A 70 x 110 x 20 mm ball bearing locates a hollow drive shaft in a robot's forearm, and this part keeps its outer ring from sliding out of the seat. The ring lies flush with the forearm's end face, which is 200 mm across and has four M6 threads on a 140 mm circle. The ring's inner edge is at 96 mm, and a gear hub 92 mm across turns through the middle. The gears give no thrust, so the load is the weight of shaft and gear, about 150 N when the forearm points straight up or down. It runs in grease. One per robot makes 600 a year.

With 150 N to hold, a flat plate is enough. It is 4 mm mild steel, laser-cut and blackened; 600 a year don't call for a stamping tool.

The hole is 101 mm. That laps the outer ring by 4.5 mm all round, stays off the inner ring and balls, and leaves 4.5 mm to the turning hub.

The outline is a 128 mm square with 12 mm corner radii. Its corners reach out to the four screws on the 140 mm circle, with 11 mm of metal between each hole and the edges. Corner to corner it measures 171 mm, inside the 200 mm face. The plate has no bends and no machined faces, since the ring and the forearm's face lie in one plane.

The model, in CadQuery:

```python
"""Bearing retainer."""

import cadquery as cq

CLEARANCE = {3: 3.4, 4: 4.5, 5: 5.5, 6: 6.6, 8: 9, 10: 11, 12: 13.5, 16: 17.5, 20: 22}

size, grip = 6, 4
t = grip

result = (
    cq.Workplane("XY")
    .rect(128, 128)
    .extrude(t)
    .edges("|Z")
    .fillet(12)
    .faces(">Z")
    .workplane(origin=(0, 0, t))
    .hole(101)
    # A bolt circle that straddles the x axis.
    .faces(">Z")
    .workplane(origin=(0, 0, t))
    .polarArray(140 / 2, 45, 360, 4)
    .hole(CLEARANCE[size])
)
```
